This piece turns the water 90° from a horizontal swivel into a fire monitor's nozzle, and tilts with it. Datum: where the swivel axis (Y) and nozzle axis (X, forward) cross.

A pipe with an M76 × 1.5 thread and 73 mm pilot screws in along Y, shoulder at 62, end at 36. Two M6 set screws lock it at Y 55, in front and behind. A fixed 92 mm bore surrounds it, mouth at Y 41, and needs a dust ring. The nozzle takes a 2½ in NH male thread ending at X 121, waterway 65 mm. We want an M10 × 1 gauge tapping.

Travel is 47° down to 92° up, ended by a fixed 13 mm screw head 55 mm behind the axis, Y 33 to 41. The drive can push 120 N m into it. At each end an M8 bolt's 13 mm head must sit 1 mm from a switch: radius 70, 9.9° above or below forward, faces at Y 40. Jet 1,600 N along X, 12 bar test. 300 yearly.

The bend needs a core, and 300 a year suits sand casting in A356. A 40 mm bend radius keeps it short, with 5.5 mm walls round the 65 mm bore. The core is also held opposite the socket; that opening is bored to 25 mm and closed with a cover on four M4 screws.

The socket is turned to 91.4 mm, so it runs 0.3 mm clear in the fixed bore, and has a groove for the dust ring. The NH thread has a relief behind it that leaves 4 mm of wall.

Two cast lugs do two jobs each. A milled seat at radius 53 takes the limit bolt, at 56.9° above forward or 101.9° below it, which brings each head to its switch at its own end of travel. Beside the seat a 16 mm wide cut forms the stop face. The face runs along the bolt, not along the radius through the screw head, so its push acts 55 × cos 31.1° = 47 mm from the axis. It meets the head with 120 / 0.047 = 2,550 N, so the blow goes into the casting and not into the adjustable bolt.

The model, in CadQuery:

```python
"""Elbow. The origin is the brief's datum, but forward is -X here: the nozzle's thread ends at x = -121. Up is +Z."""

import math
import cadquery as cq

ELEVATION_Y = 74  # the swivel's sizes along its axis count from this Y
ELEVATION_RANGE = (-45, 90)
OVERRUN = 2  # the hard stops stand so far beyond the range
ELEVATION_STOPS = (ELEVATION_RANGE[0] - OVERRUN, ELEVATION_RANGE[1] + OVERRUN)
WATERWAY, PIPE_D = 65, 76
DRAFT = 1.2
COLLAR_MOUTH = -33
DUST_GROOVE = (87.6, -30.4, -27)  # O-ring 87 x 2.5, lightly squeezed
SOCKET_D, SOCKET_FACE, SOCKET_FLOOR = 91.4, -12, -38.5
SOCKET_THREAD = 76
PILOT_D = 73
SOCKET_RELIEF = (76.6, -30.5, -27)
LOCK_Z = -19
LOCK_ANGLES = (0, 180)
RIB_D = 12
SENSOR_OUT = 69
SENSOR_SIDE = 12
SENSOR_ANGLE = math.degrees(math.atan2(SENSOR_SIDE, SENSOR_OUT))
LIMIT_ANGLES = (-SENSOR_ANGLE - ELEVATION_STOPS[1], SENSOR_ANGLE - ELEVATION_STOPS[0])  # at a stop, a bolt's head stands square before its switch
LIMIT_Z = -41.5
LIMIT_SEAT = 53
LUG_R, LUG_X, LUG_Z = 56, ((0, 36), (-39, -3)), (-50.5, -31)  # two lugs on the elbow take the limit bolts and meet the stop screw
STOP_R = 55
STOP_HEAD = 13
STOP_RECESS = 16
ELBOW_R, ELBOW_COLLAR_D, ELBOW_COLLAR_FROM = 40, 91, 25
NH_D = 77.9
OUTLET = 121
NH_RELIEF = (73, 92, 98)
PORT_D = 44
PORT_FACE = 47
PORT_BORE = 25
PORT_PCD = 34
PORT_SPIGOT = 8
GAUGE_AT, GAUGE_BOSS = (-57, -15, 40), 16
ELBOW_SWIVEL = cq.Location(cq.Plane(origin=(0, ELEVATION_Y, 0), xDir=(-1, 0, 0), normal=(0, 1, 0)))
ELBOW_OUTLET = cq.Location(cq.Plane(origin=(0, 0, 0), xDir=(0, 0, 1), normal=(-1, 0, 0)))
ELBOW_PORT = cq.Location(cq.Plane(origin=(0, -PORT_FACE, 0), xDir=(1, 0, 0), normal=(0, -1, 0)))
FLIP = cq.Location((0, 0, 0), (1, 0, 0), 180)


def about_z(angle):
    return cq.Location((0, 0, 0), (0, 0, 1), angle)


def radial(angle, radius, z=0):
    """On a round piece, with z pointing outward."""
    return about_z(angle) * cq.Location((radius, 0, z), (0, 1, 0), 90)


def ring_of(pcd, angles, z=0):
    return [about_z(a) * cq.Location((pcd / 2, 0, z)) for a in angles]


TAP_DRILL = {4: 3.3, 6: 5, 8: 6.8, 10: 9}
LOCK_HOLES = [radial(a, SOCKET_D / 2, LOCK_Z) for a in LOCK_ANGLES]
LIMIT_SEATS = [ELBOW_SWIVEL * radial(a, LIMIT_SEAT, LIMIT_Z) for a in LIMIT_ANGLES]
# tapped holes: place, size, thread, depth
ELBOW_HOLES = [*[(ELBOW_SWIVEL * p, 6, 11, 13) for p in LOCK_HOLES], (cq.Location(GAUGE_AT), 10, 17, 19)]
LIMIT_HOLES = [(p, 8, 9, 11) for p in LIMIT_SEATS]
PORT_SCREWS = ring_of(PORT_PCD, range(0, 360, 90))
PORT_HOLES = [(ELBOW_PORT * p, 4, 9, 11.5) for p in PORT_SCREWS]


def turned(profile, place):
    """A turned piece, from the (diameter, z) corners of its half section."""
    points = [(d / 2, z) for d, z in profile]
    return cq.Workplane("XZ").polyline(points).close().revolve(360, (0, 0, 0), (0, 1, 0)).val().moved(place)


def core_of(profile):
    """The profile closed along its axis."""
    return [(0, profile[0][1]), *profile, (0, profile[-1][1])]


def groove(root, z0, z1, mouth, place):
    return turned([(root, z0), (mouth, z0), (mouth, z1), (root, z1)], place)


def bore(place, d, depth, above=0):
    return cq.Workplane("XY", origin=(0, 0, above)).circle(d / 2).extrude(-depth - above).val().moved(place)


SOCKET_INSIDE = [(SOCKET_THREAD, SOCKET_FACE), (SOCKET_THREAD, SOCKET_RELIEF[1]), (PILOT_D + 1, SOCKET_RELIEF[1]), (PILOT_D, SOCKET_RELIEF[1] - 1), (PILOT_D, SOCKET_FLOOR)]
SOCKET_OUTSIDE = [(SOCKET_D - 2, SOCKET_FACE), (SOCKET_D, SOCKET_FACE - 2)]
ELBOW_SOCKET_OUTSIDE = [*SOCKET_OUTSIDE, (SOCKET_D, COLLAR_MOUTH - 1)]
OUTLET_OUTSIDE = [(NH_D - 5, OUTLET), (NH_D, OUTLET - 2.5), (NH_D, NH_RELIEF[2]), (NH_RELIEF[0], NH_RELIEF[2]), (NH_RELIEF[0], NH_RELIEF[1])]


def elbow_pipe(d, reach, offset=0):
    line = (
        cq.Workplane("XY")
        .moveTo(offset, ELBOW_R + 4)
        .lineTo(offset, ELBOW_R)
        .tangentArcPoint((-ELBOW_R, -offset), relative=False)
        .lineTo(-reach, -offset)
    )
    section = cq.Plane(origin=(offset, ELBOW_R + 4, 0), xDir=(0, 0, -1), normal=(0, -1, 0))
    return cq.Workplane(section).circle(d / 2).sweep(line)


def lug(xs, angle):
    """As cast: a block out from the parting, rounded off about the swivel."""
    outline = cq.Sketch().rect(xs[1] - xs[0], LUG_Z[1] - LUG_Z[0]).vertices().fillet(2)
    return (
        cq.Workplane("XY", origin=(sum(xs) / 2, ELEVATION_Y + sum(LUG_Z) / 2, 0))
        .placeSketch(outline)
        .extrude(math.copysign(LUG_R + 1, math.sin(math.radians(angle))), taper=DRAFT)
        .intersect(turned(core_of([(2 * LUG_R, LUG_Z[0] - 1), (2 * LUG_R, LUG_Z[1] + 1)]), ELBOW_SWIVEL))
    )


def stop_recess(angle, stop):
    """The cut that gives a lug its stop face: along the limit bolt, beside the stop screw's head at that stop."""
    turn = math.radians(-stop - angle)
    head_x, head_y = -STOP_R * math.cos(turn), -STOP_R * math.sin(turn)
    beside = head_y + math.copysign((STOP_RECESS - STOP_HEAD) / 2, head_y)
    inner, outer = head_x - 1.5, LUG_R + 4
    return (
        cq.Workplane("XY", origin=((inner + outer) / 2, beside, COLLAR_MOUTH))
        .slot2D(outer - inner + STOP_RECESS, STOP_RECESS)
        .extrude(LUG_Z[0] - COLLAR_MOUTH)
        .val()
        .moved(ELBOW_SWIVEL * about_z(angle))
    )


def elbow_outside():
    # the port's boss, blended into the bend
    port_r = PORT_D / 2 + 1
    elbow = (
        elbow_pipe(PIPE_D, NH_RELIEF[2])
        .union(turned([(0, -PORT_FACE), (PORT_D, -PORT_FACE), (PORT_D, 2), (PORT_BORE - 6, 4), (0, 4)], ELBOW_PORT))
        .edges(cq.selectors.BoxSelector((-port_r, -PORT_FACE, -port_r), (port_r, -1, port_r), boundingbox=True))
        .fillet(4)
    )
    collar = ELBOW_COLLAR_FROM - ELEVATION_Y
    elbow = elbow.union(turned([(0, collar - 6), (PIPE_D - 6, collar - 4), (ELBOW_COLLAR_D, collar), (ELBOW_COLLAR_D, COLLAR_MOUTH - 1.5), (SOCKET_D + 4, COLLAR_MOUTH + 0.5), (SOCKET_D + 4, SOCKET_FACE + 2), (WATERWAY - 2, SOCKET_FACE + 5), (0, SOCKET_FACE + 5)], ELBOW_SWIVEL))
    elbow = elbow.union(turned([(0, NH_RELIEF[1] + 1), (PIPE_D - 2, NH_RELIEF[1] + 1), (NH_D + 4, NH_RELIEF[2]), (NH_D + 4, OUTLET + 2), (WATERWAY - 2, OUTLET + 4), (0, OUTLET + 4)], ELBOW_OUTLET))
    elbow = elbow.union(elbow_pipe(RIB_D / 2 - 1, NH_RELIEF[1] - 4, PIPE_D / 2 - 1))

    # the gauge's boss, blended into the pipe
    x, y, top = GAUGE_AT
    foot, foot_r = PIPE_D / 4, GAUGE_BOSS / 2 + 3
    elbow = (
        elbow.union(cq.Solid.makeCone(foot_r, GAUGE_BOSS / 2, top - foot, cq.Vector(x, y, foot), cq.Vector(0, 0, 1)))
        .edges(cq.selectors.BoxSelector((x - foot_r, y - foot_r, foot + 1), (x + foot_r, y + foot_r, top - 1), boundingbox=True))
        .fillet(3)
    )
    for xs, angle in zip(LUG_X, LIMIT_ANGLES):
        elbow = elbow.union(lug(xs, angle))
    return elbow


def elbow_core():
    core = elbow_pipe(WATERWAY, OUTLET)
    for place, d, start, end in ((ELBOW_OUTLET, WATERWAY, OUTLET, OUTLET + 6), (ELBOW_SWIVEL, WATERWAY, ELBOW_R + 4 - ELEVATION_Y, SOCKET_FACE + 6), (ELBOW_PORT, PORT_BORE - 4, -PORT_FACE, 6)):
        core = core.union(turned([(0, start), (d, start), (d, end), (0, end + d / 8)], place))
    return core


elbow = (
    elbow_outside()
    .cut(elbow_core())
    .cut(turned([(0, SOCKET_FACE + 6), (0, SOCKET_FACE), *ELBOW_SOCKET_OUTSIDE, (2 * LUG_R + 4, COLLAR_MOUTH - 1), (2 * LUG_R + 4, SOCKET_FACE + 6)], ELBOW_SWIVEL))
    .cut(turned(core_of(SOCKET_INSIDE), ELBOW_SWIVEL))
    .cut(groove(*SOCKET_RELIEF, SOCKET_THREAD - 1, ELBOW_SWIVEL))
    .cut(groove(*DUST_GROOVE, SOCKET_D + 1, ELBOW_SWIVEL))
    .cut(turned([(0, OUTLET + 5), (0, OUTLET), *OUTLET_OUTSIDE, (90, NH_RELIEF[1]), (90, OUTLET + 5)], ELBOW_OUTLET))
    .cut(bore(ELBOW_PORT * FLIP, PORT_D + 6, 5))
    .cut(turned(core_of([(PORT_BORE + 1.2, 0), (PORT_BORE, -1.04), (PORT_BORE, -PORT_SPIGOT - 2)]), ELBOW_PORT))
)

for angle, stop in zip(LIMIT_ANGLES, ELEVATION_STOPS):
    seat = cq.Workplane("XY", origin=(LIMIT_SEAT, 0, LUG_Z[0])).box(LUG_R - LIMIT_SEAT + 1, 40, LUG_Z[1] - LUG_Z[0], centered=(False, True, False))
    elbow = elbow.cut(seat.val().moved(ELBOW_SWIVEL * about_z(angle)))
    elbow = elbow.cut(stop_recess(angle, stop))

for place, size, thread, depth in ELBOW_HOLES + LIMIT_HOLES + PORT_HOLES:
    elbow = elbow.cut(bore(place, size, thread, 1))
    elbow = elbow.cut(bore(place, TAP_DRILL[size], depth))

result = elbow
```
